- The handle of a bench press, worked by one hand. It must turn a shaft with 72 N m from at most 300 N at the middle of the grip.
- Hub: 30 mm in diameter, with a 12.2 mm cross hole through its axis, 171 mm above the bench. An M6 screw tip locks the handle there.
- Users slide the handle through the hub to change its reach. With the lock loose, the long end must not drop through.
- At the end of a normal press stroke the hole points 13° below level toward the front, and the handle must still clear the bench.
- The rear end swings right round and must clear the bench too.
- Indoor use with oily hands; 2,000 a year.

The hole calls for 12 mm rod. At 72 N m its bending stress is 72,000 / 170, about 425 MPa, so I choose 42CrMo4, which yields at about twice that when quenched and tempered. It is cut, chamfered 1.5 mm to enter the hole, bent once and blackened.

- The front end lies 318 mm from the hub's axis. A hand centred 40 mm from the end has 278 mm of arm and pulls 260 N.
- A 20° bend of 80 mm radius starts close to the hub. It cannot pass the straight hole, so the rod stops after sliding about 13 mm inward.
- At the end of the stroke the tip's centre is 8 mm above the bench and the rod just clears it. The grip is then only 30 mm up, so the hand needs the bench's edge beside it.
- The rear leg is 153 mm, which swings 18 mm above the bench and partly balances the front.

The part in CadQuery (millimetres):

```python
"""Lever. The short leg lies along +x, with the hub's axis at the origin."""

import math

import cadquery as cq

LEVER_D = 12
LEVER_CHAMFER = 1.5
LEVER_SHORT, LEVER_KNEE, LEVER_LONG = 153, 35, 285
LEVER_BEND = 20
LEVER_BEND_R = 80

bend = math.radians(LEVER_BEND)
dx, dy = -math.cos(bend), -math.sin(bend)
tip = (-LEVER_KNEE + LEVER_LONG * dx, LEVER_LONG * dy)

# distance from the knee to each end of the bend
setback = LEVER_BEND_R * math.tan(bend / 2)

path = (
    cq.Workplane("XY")
    .moveTo(LEVER_SHORT, 0)
    .lineTo(-LEVER_KNEE + setback, 0)
    .tangentArcPoint((-LEVER_KNEE + setback * dx, setback * dy), relative=False)
    .lineTo(*tip)
)

lever = (
    cq.Workplane("YZ", origin=(LEVER_SHORT, 0, 0))
    .circle(LEVER_D / 2)
    .sweep(path)
    .faces("%PLANE")
    .edges()
    .chamfer(LEVER_CHAMFER)
)

result = lever
```
